A rotary table for milling is locked by a loose brass pin that is pushed against the table's hub. This part pushes the pin. Distances are from the table's axis, along the screw.

- The body has an M5 thread from 50 mm inwards to 34 mm; its outer wall is at about 50.5 mm.
- The pin, 4 mm across, has its outer end at 39 mm when it touches the hub.
- The table's rim reaches out to 50 mm, and its underside is 5.5 mm above the screw's axis.
- Push on the pin: 2 kN. Part of a turn back must free the table.
- The user turns it by hand tools from outside, often, with oily fingers and chips about.
- 1,500 a year.

2 kN on an M5 thread is 2000 / 14.2 = 141 MPa, so plain free-cutting steel will do. I turn it from 10 mm hexagon bar, which leaves the spanner flats ready made, and nickel-plate it against oil and handling.

The shank is 15 mm long. With its tip on the pin at 39 mm, the head starts at 54 mm. That puts the head outside the table's rim, so a 10 mm hexagon can turn there although the table is only 5.5 mm above the axis. It also leaves about 3.5 mm to the wall. The thread runs 13 mm up from the tip, to 52 mm, and 11 mm of it is engaged. The last 2 mm under the head are plain and can't enter the M5 hole, so the screw can follow the pin for only about 1.5 mm as the brass wears. Past that it jams at the wall and feels tight while the table is loose, so the pin must be replaced before then.

The head is 11.5 mm long, enough for fingers to spin it before the spanner goes on. A slot 1.5 mm wide and 2 mm deep takes a screwdriver as well. The tip is chamfered to start in the thread.

The part in build123d (millimetres):

```python
"""Lock screw."""

from build123d import *

PITCH = {3: 0.5, 4: 0.7, 5: 0.8, 6: 1, 8: 1.25, 14: 1}  # metric threads
LOCK_AF = 10
LOCK_HEAD = 11.5
LOCK_L = 15
LOCK_SLOT_W = 1.5
LOCK_SLOT_H = 2
DOWN = (Align.CENTER, Align.CENTER, Align.MAX)


def section(*points, plane=Plane.XZ):
    with BuildSketch(plane) as sketch:
        Polygon(*points, align=None)
    return sketch.sketch


def hexagon_screw(af, head, d, length):
    """The head stands on z = 0, with flats toward y."""
    with BuildPart() as screw:
        with BuildSketch():
            RegularPolygon(af / 2, 6, major_radius=False)
        extrude(amount=head)
        revolve(section((af / 2, head), (af, head), (af, head - af / 4)), Axis.Z, mode=Mode.SUBTRACT)
        revolve(section((0, 0), (d / 2, 0), (d / 2, PITCH[d] * 0.7 - length), (d / 2 - PITCH[d] * 0.7, -length), (0, -length)), Axis.Z)
    return screw.part


with BuildPart() as screw:
    add(hexagon_screw(LOCK_AF, LOCK_HEAD, 5, LOCK_L))
    with Locations((0, 0, LOCK_HEAD)):
        Box(2 * LOCK_AF, LOCK_SLOT_W, LOCK_SLOT_H, align=DOWN, mode=Mode.SUBTRACT)

result = screw.part
```
